In a fibre adapter, a floating split sleeve 3.2 mm across and 11.4 long must be kept from following a plug out at the rear, where the ferrule drags on it with about 6 N; there are 48,000 adapters a year. The adapter's rear bore has a step taken here as zero: from it the bore is 5.0 mm for 2.8 mm, then 5.35 out to the mouth at 11.2 mm, where its wall is too thin to be pressed. Pushed fully forward, the sleeve still reaches 4.7 mm out past the step, the plug needs the last 4.8 mm of the bore free, and its 2.5 mm ferrule, with a 0.3 mm chamfer round the tip, may arrive anywhere in the socket.

A press fit holds the part with no thread or glue, but only in the first 2.8 mm. So the ring is 5.02 mm there, 0.02 over the bore, with a 0.2 mm chamfer to start it straight. Bore and ring are each held to ±0.006 mm, so the interference stays between 0.008 and 0.032 mm. Beyond that the head is 5.25 mm, loose in the 5.35 bore, so it puts no load on the thin wall.

It is 6.4 mm long, which leaves exactly the plug's 4.8. The inside is bored 3.4 mm wide and 5.1 deep from the front, so the sleeve keeps 0.4 mm of end play and can centre itself on the ferrules. The outer end narrows to a 2.8 mm throat: the 2.5 mm ferrule passes and the 3.2 mm sleeve doesn't. A 90 degree cone opens from that throat to 4.8 mm and catches an off-centre ferrule: even against the socket's wall, the end of its chamfered tip stays within a 4.75 mm circle.

Free-cutting brass C360 suits small bores at this number. It is turned and parted from bar, then faced and coned in a second chucking.

The part in CadQuery (millimetres):

```python
"""Sleeve retainer. Its head is loose in the thin barrel and forms the rear socket's funnel."""

import cadquery as cq

OPTICAL_Z = 2.5
HALF_L = 12
SOCKET_L = 4.8
CHAMBER_D = 3.4
FUNNEL_D, THROAT_D, THROAT_L = 4.8, 2.8, 1.3  # a cone leads the ferrule from anywhere in the socket into the sleeve
SEAT_D, SEAT_Z, SEAT_L, RETAINER_TIGHT = 5, 3.3, 2.8, 0.02  # SEAT_Z is the bore's step, measured from the adapter's panel face; the press fit lies in the thick wall under the adapter's outer thread
RETAINER_D, RETAINER_LEAD = 5.25, 0.2
RETAINER_L = OPTICAL_Z + HALF_L - SOCKET_L - SEAT_Z

retainer = (
    cq.Workplane("XY")
    .circle((SEAT_D + RETAINER_TIGHT) / 2)
    .extrude(RETAINER_L)
    .edges("<Z")
    .chamfer(RETAINER_LEAD)
    .faces(">Z")
    .workplane()
    .circle(RETAINER_D / 2)
    .extrude(-(RETAINER_L - SEAT_L - RETAINER_LEAD))
    .faces(">Z")
    .workplane()
    .cskHole(THROAT_D, FUNNEL_D, 90)
    .faces("<Z")
    .workplane()
    .hole(CHAMBER_D, RETAINER_L - THROAT_L)
)

result = retainer
```
